This piece joins the cross beam of a trailer hitch base to a side rail; there is one at each end, so 2,000 a year.

Measure from the bolt line on the rail's inner face. Four 1/2 in bolts lie on it, 63.5 and 165.1 mm either side of the centreline. The beam is a closed S355 tube, 101.6 mm wide and 50.8 high, with its underside 30.15 mm below the bolt line. Its top edge ends 6.35 mm from the rail's face, and its end slants back 7 degrees towards the bottom. It has to be held along its length as well as at its end, by welding.

Stay within 40 mm below the bolt line, because the truck's track lies under it. Each end passes 11.7 kN down and 14 kN fore and aft, the latter acting 116 mm above the bolt line. The tube needs a vent for welding and coating. Expect rain and salt.

One bent plate can do both jobs: an upright flange for the bolts and a shelf under the tube. The 6.35 mm gap between tube and rail sets the thickness. S235 is enough: the worst bolt carries about 8 kN, or 8,000 / (12.7 x 6.35) = 99 MPa in bearing.

The flange is 381 mm long, which leaves 25.4 mm from the outer bolts to its ends, and 62 mm high. The shelf's underside lies 36.5 mm below the bolt line, inside the limit.

The shelf reaches 177.8 mm in from the rail. It keeps its full width for 63.5 mm and then tapers to 101.6 mm, the width of the tube, so the weld can run along both lower corners of the tube to the tip. A fifth hole in the middle vents the tube. The rail covers it once bolted on, so the lowest 12.7 mm of the tube's slanted end is left unwelded at each side, to drain the tube. Above that, the weld down each side is ground flush, because the nuts of the inner bolts seat on the flange and their corners come within 1.7 mm of the tube.

It is laser cut and bent once on the brake, with an inside radius equal to the thickness.

The model, in CadQuery:

```python
"""End plate, with its heel at the origin and the bolt line 36.5 mm above it.

BOLT_Z and END_Z are heights above the underside of the side rail.
"""

import cadquery as cq

IN = 25.4
PLATE = IN / 4
BEND_R = IN / 4
BOLT_YS, BOLT_Z, BOLT_HOLE = [y * IN for y in (-6.5, -2.5, 2.5, 6.5)], 2 * IN, 13.5
END_L, END_H, END_Z, END_R = 15 * IN, 62, 14.3, IN / 4
GUSSET_L, GUSSET_ROOT, GUSSET_TIP = 7 * IN, 2.5 * IN, 4 * IN


def angle_section(foot, height, length):
    """A plate bent at a right angle, with its heel at the origin."""
    return (
        cq.Workplane("XZ")
        .polyline([(0, 0), (foot, 0), (foot, PLATE), (PLATE, PLATE), (PLATE, height), (0, height)])
        .close()
        .extrude(length / 2, both=True)
        .edges(cq.selectors.NearestToPointSelector((PLATE, 0, PLATE)))
        .fillet(BEND_R)
        .edges(cq.selectors.NearestToPointSelector((0, 0, 0)))
        .fillet(BEND_R + PLATE)
    )


outline = (
    cq.Workplane("XY")
    .polyline([
        (0, -END_L / 2),
        (GUSSET_ROOT, -END_L / 2),
        (GUSSET_L, -GUSSET_TIP / 2),
        (GUSSET_L, GUSSET_TIP / 2),
        (GUSSET_ROOT, END_L / 2),
        (0, END_L / 2),
    ])
    .close()
    .extrude(END_H)
)

plate = angle_section(GUSSET_L, END_H, END_L).intersect(outline)
plate = plate.edges("|X and >Z").fillet(END_R)
plate = plate.edges("|Z").filter(lambda e: e.Center().x > GUSSET_ROOT - 1).fillet(END_R)

holes = (
    cq.Workplane("YZ")
    .pushPoints([(y, BOLT_Z - END_Z) for y in (*BOLT_YS, 0)])  # the middle hole vents the tube
    .circle(BOLT_HOLE / 2)
    .extrude(PLATE)
)

result = plate.cut(holes)
```
